Our shin guard is formed from 2.2 mm sheet and looks thin where it is cut off below the knee. It can't have a turned-in edge of its own, because it would lock on its tool. Design the piece that gives it one.

From the knee axis, with y to the back and z up, the guard's outer face near the edge passes through about (0, -77), (±31, -64) and (±52, -33) in x and y, and is almost upright. Seen from the side, the cut edge runs through y = -77, z = 8; y = -58, z = -17; and y = -38, z = -34. Further back no lip is wanted.

It is seen from above at close range, should match the white guard, and carries no load but a hand's grip. 60 a year.

The piece is a curved strip that must follow a sculpted surface in every direction. Powder printing in PA12 makes that without a tool, which suits 60 a year, and it takes the same white paint as the guard.

Its outer face copies the guard's inner face, with 0.15 left for glue. Its top follows the cut edge, so that the two read as one thick rim. The strip is 3.5 high, which gives the glue a band to hold on, and reaches about 5.6 inward. With the sheet and the glue line the edge then looks 8 mm thick.

It runs in one piece round the front, from y = -38 on one side to y = -38 on the other. The curved strip also steadies the sheet's free edge against a hand. There are no screws or clips, since guard and rim come off together.

CAD program (FreeCAD, mm):

```python
"""Guard rim. The guard's turned-in lip is bonded on, since it would not leave the forming tool"""

import math
import FreeCAD as App
import Part
from FreeCAD import Vector

SHIN_SKIN = ((-392, 27, -27), (-335, 33, -43), (-250, 42, -60), (-150, 54, -75), (-70, 65, -82), (-10, 69, -84), (40, 70, -88))
FORMED = 2.2  # vacuum-formed shells
SEAM = 0.15  # glue line
GUARD_TOP = ((-100, 40), (-58, -18, 60), (-22, -46, 40), (2, -42, 20), (20, -26))


def even(rows, count):
    """Rows at even steps, on curves that pass through the given ones and never overshoot them."""
    steps = [math.hypot(b[0] - a[0], max(abs(v - u) for u, v in zip(a[1:], b[1:]))) for a, b in zip(rows, rows[1:])]
    rates = [[(v - u) / h for u, v in zip(a, b)] for a, b, h in zip(rows, rows[1:], steps)]
    slopes = [rates[0], *([2 * p * q / (p + q) if p * q > 0 else 0 for p, q in zip(a, b)] for a, b in zip(rates, rates[1:])), rates[-1]]
    out = []
    for i in range(count):
        s, k = i * sum(steps) / (count - 1), 0
        while k < len(steps) - 1 and s > steps[k]:
            s, k = s - steps[k], k + 1
        t, h = s / steps[k], steps[k]
        out.append([(1 + 2 * t) * (1 - t) ** 2 * a + t * (1 - t) ** 2 * h * p + t * t * (3 - 2 * t) * b + t * t * (t - 1) * h * q
                    for a, b, p, q in zip(rows[k], rows[k + 1], slopes[k], slopes[k + 1])])
    return out


def creased(z, front, *sizes):
    """Points round a symmetric level section: y of the front, (x, y, softness) of each crease on the left, y of the back."""
    left = [(Vector(x, y, z), soft) for x, y, soft in zip(sizes[0:-1:3], sizes[1::3], sizes[2::3])]
    corners = [(Vector(0, sizes[-1], z), 0.33), *((Vector(-p.x, p.y, z), soft) for p, soft in left[::-1]), (Vector(0, front, z), 0.33), *left]
    guide = []
    for k, (p, soft) in enumerate(corners):
        guide += [p + (corners[k - 1][0] - p) * soft, p + (corners[(k + 1) % len(corners)][0] - p) * soft]
    guide = [q for a, b in zip(guide, guide[1:] + guide[:1]) for q in (a, (a + b) / 2)]
    return [(guide[k - 1] + guide[k] * 4 + guide[(k + 1) % len(guide)]) / 6 for k in range(len(guide))]


def skin(rows, wall, section, count):
    """The room inside a smooth skin through rows that rise in z, which runs past each end."""
    rings = [section(*row) for row in even(rows, count)]
    inner = []
    for i, ring in enumerate(rings):
        below, above = rings[max(i - 1, 0)], rings[min(i + 1, count - 1)]
        normals = [(ring[(k + 1) % len(ring)] - ring[k - 1]).cross(above[k] - below[k]).normalize() for k in range(len(ring))]
        inner.append([p - n * wall for p, n in zip(ring, normals)])
    for end, way in ((0, -1), (-1, 1)):
        z = rings[end][0].z + way * wall
        inner[end] = [Vector(p.x, p.y, z) for p in inner[end]]
    wires = []
    for ring in inner:
        curve = Part.BSplineCurve()
        curve.interpolate(Points=ring, PeriodicFlag=True, Parameters=[float(k) for k in range(len(ring) + 1)])
        wires.append(Part.Wire([curve.toShape()]))
    return Part.makeLoft(wires, True, False, False, 8)


FAR = 500


def outline(x, *corners):
    """A polygon through (y, z) or (y, z, corner radius), square to the x axis."""
    points = [Vector(x, c[0], c[1]) for c in corners]
    bends = []  # where each corner starts, its middle and where it stops
    for k, (p, corner) in enumerate(zip(points, corners)):
        if len(corner) < 3:
            bends.append((p, p, p))
            continue
        radius = corner[2]
        a = (points[k - 1] - p).normalize()
        b = (points[(k + 1) % len(points)] - p).normalize()
        half = a.getAngle(b) / 2
        reach = radius / math.tan(half)
        middle = p + (a + b).normalize() * (radius / math.sin(half) - radius)
        bends.append((p + a * reach, middle, p + b * reach))
    edges = []
    for k, (start, middle, stop) in enumerate(bends):
        if len(corners[k]) > 2:
            edges.append(Part.Arc(start, middle, stop).toShape())
        edges.append(Part.LineSegment(stop, bends[(k + 1) % len(bends)][0]).toShape())
    return Part.Face(Part.Wire(edges))


def shin_section(z, half, crest):
    """A keel in front, and sides that open toward the back, where the guard is trimmed."""
    return creased(z, crest - 3, 0.66 * half, 0.66 * crest, .33, half, 14, .3, half + 3, 44, .2, 60)


def shin_guard(wall):
    return skin(SHIN_SKIN, wall, shin_section, 12)


band = outline(-FAR, *GUARD_TOP, *((y, z - 3.5, *r) for y, z, *r in GUARD_TOP[::-1])).extrude(Vector(2 * FAR, 0, 0))
rim = shin_guard(FORMED + SEAM).common(band)
rim = rim.cut(shin_guard(8))
rim = rim.cut(Part.makeBox(2 * FAR, FAR + 38, 2 * FAR, Vector(-FAR, -38, -FAR)))

result = rim
Part.show(result)
```
